Two of these stops limit how far a ceiling-hung monitor bank can swivel, one at each end of its half turn. A lug on the turning mast, 20 mm wide and reaching 104 mm from the mast's axis, moves 24 to 36 mm below a 12 mm ceiling plate, and at the limit its flank has to land flat, 10 mm from the line through the axis. The plate has two 11 mm holes at 96 mm from the axis along that line, 20 and 40 mm to the side of it; a bearing fills the space out to 82.5 mm, another block begins at 110 mm, and a person pulling 200 N at the bank's end presses the lug on with 2.2 kN. Yearly need: 600.

Only 27.5 mm is free between bearing and neighbouring block, so the stop is a plain block of S235 flat bar, 20 mm wide. That leaves 3.5 mm on one side and 4 mm on the other.

It hangs 38 mm down, 2 mm past the lug, so the lug meets it over its full height.

Its 40 mm length lies along the push, with both holes tapped M10 in a row. The lug pushes 30 mm below the plate and tries to tip the block with 2.2 kN x 30 mm = 66 N m. The more heavily loaded screw then takes about 2 kN, little for an M10.

The screws come from above through the plate, and the block needs no heads or recesses. Sawing, drilling, tapping and zinc plating are all it takes, and both ends of the swing use the same piece.

The part in CadQuery (millimetres):

```python
"""Mast stop, drawn upside down: the origin is the middle of the face against the ceiling plate, z points down from the plate, and x toward the lug."""

from math import ceil
import cadquery as cq

D, PITCH, PILOT = 10, 1.5, 8.5  # ISO 261
SCREW_LENGTH = 30

CEILING_PLATE_T = 12
MAST_STOP = (40, 20, 38)
MAST_STOP_SCREWS = [(-10, 0), (10, 0)]

thread_depth = ceil(SCREW_LENGTH - CEILING_PLATE_T + 1.5 * PITCH)

# Tapped holes: blind, with the tap drill running on
stop = (
    cq.Workplane("XY")
    .box(*MAST_STOP, centered=(True, True, False))
    .faces("<Z")
    .workplane(origin=(0, 0, 0))
    .pushPoints(MAST_STOP_SCREWS)
    .cboreHole(PILOT, D, thread_depth, depth=thread_depth + 2 * PITCH)
)

result = stop
```
